The lower edge of our glass screen is clamped between steel jaws in a slot in the robot's deck. One soft strip goes on each side of the glass, 400 a year.

Measure along the glass from the first clamp screw, and up from the glass's lower edge. Five screws stand at 0, 144, 288, 432 and 576 mm, all 16 mm up. Each has a 10 mm nylon sleeve, in a 14 mm hole in the glass. The sleeves hold the jaws so that 1.75 mm is left between glass and steel on either side. The jaws cover heights from 2 to 30 mm.

The deck's top is at 33 mm, and its edge also stands 1.75 mm from the glass. The slot starts 33 mm ahead of the first screw, and the glass 28 mm ahead of it. At 670 mm the next strip begins, inside the column.

No steel may touch the glass, and a spilled drink must not run down the slot. The sleeves must not touch the glass either.

The strip has to cushion, seal and centre the sleeves. Firm silicone sponge does all three and stays soft for years. At 2.5 mm thick it is squeezed by 0.75 mm, or 30 %, and the sleeves stop the jaws there, so an over-tightened screw can't crush it.

Its height is set by the spill: it starts 2 mm above the glass's edge, level with the jaws, but rises past them to the deck's top at 33 mm. There the deck's own edge squeezes it and closes the slot beside the glass. Lengthwise it runs from the glass's front edge, 28 mm ahead of the first screw, to 670 mm, where it meets the column's strip without a gap.

The strips alone would leave the slot open ahead of the glass, 7.5 mm wide and 5 mm long, and a drink would run down there. A block of the same sponge fills it, one to each pair of strips. It is 9 mm wide, like the glass with both strips before they are squeezed, 6 mm long and 31 mm high, and is glued to the glass's front edge and the square ends of both strips. The deck's halves slide on sideways 1 mm ahead of their place, so they just pass the block. Drawn home, they squeeze it by 1.5 mm across and 1 mm lengthwise, 17 % each way.

The five holes are 10 mm, size for size with the sleeves. The sponge holds each sleeve in the middle of its 14 mm hole, 2 mm from the glass all round.

It is laser-cut from sheet with adhesive faces, so it stays put while the screen is lowered in. The block is a piece of its own, which the model leaves out. It is cut from 6 mm sheet with silicone adhesive on one face, which holds on glass and sponge alike, and goes on after both strips, before the screen is lowered in.

The model, in build123d:

```python
"""Foot gasket. It rises to the deck's top and runs on into the column, so that it seals the slot beside the glass.
A separate block of sponge, 9 x 6 x 31, closes the slot ahead of the glass.

y runs along the glass and z up from the floor: the first clamp screw is at y = -350, the glass's lower edge at z = 305.
"""

import math
from build123d import *

DECK_TOP = 338
GLASS_Z = 305
GLASS_END = 349
GLASS_NOTCH_Y = -378
GASKET_T = 2.5
CLAMP_W = 28
CLAMP_Y = GLASS_END - 15
CLAMP_Z, CLAMP_YS = GLASS_Z + 16, [-350 + 144 * k for k in range(5)]
SLEEVE_D = 10


def outline(corners):
    """The face inside a polygon with rounded corners."""
    spots, ends = [Vector(*c[:2]) for c in corners], []
    for k, corner in enumerate(corners):
        here = spots[k]
        back, on = (spots[k - 1] - here).normalized(), (spots[(k + 1) % len(spots)] - here).normalized()
        radius, half = corner[2] if len(corner) > 2 else 0, math.radians(back.get_angle(on)) / 2
        reach = radius / math.tan(half)
        crown = here + (back + on).normalized() * (radius / math.sin(half) - radius) if radius else None
        ends.append((here + back * reach, crown, here + on * reach))
    edges = []
    for (start, crown, end), (after, _, _) in zip(ends, ends[1:] + ends[:1]):
        if crown is not None:
            edges.append(Edge.make_three_point_arc(start, crown, end))
        if (after - end).length > 1e-6:
            edges.append(Edge.make_line(end, after))
    return Face(Wire(edges))


def panel(x0, y0, x1, y1, radius=0):
    return outline([(x0, y0, radius), (x1, y0, radius), (x1, y1, radius), (x0, y1, radius)])


def holes(spots, diameter, plane=Plane.XY):
    with BuildSketch(plane) as sketch:
        with Locations(*spots):
            Circle(diameter / 2)
    return sketch.sketch


FOOT_CLAMPS = [(y, CLAMP_Z) for y in CLAMP_YS]

with BuildPart() as gasket:
    with BuildSketch(Plane.YZ):
        add(panel(GLASS_NOTCH_Y, CLAMP_Z - CLAMP_W / 2, CLAMP_Y - CLAMP_W / 2, DECK_TOP))  # square ends meet the block and the column's strip
        add(holes(FOOT_CLAMPS, SLEEVE_D), mode=Mode.SUBTRACT)
    extrude(amount=GASKET_T)

result = gasket.part
```
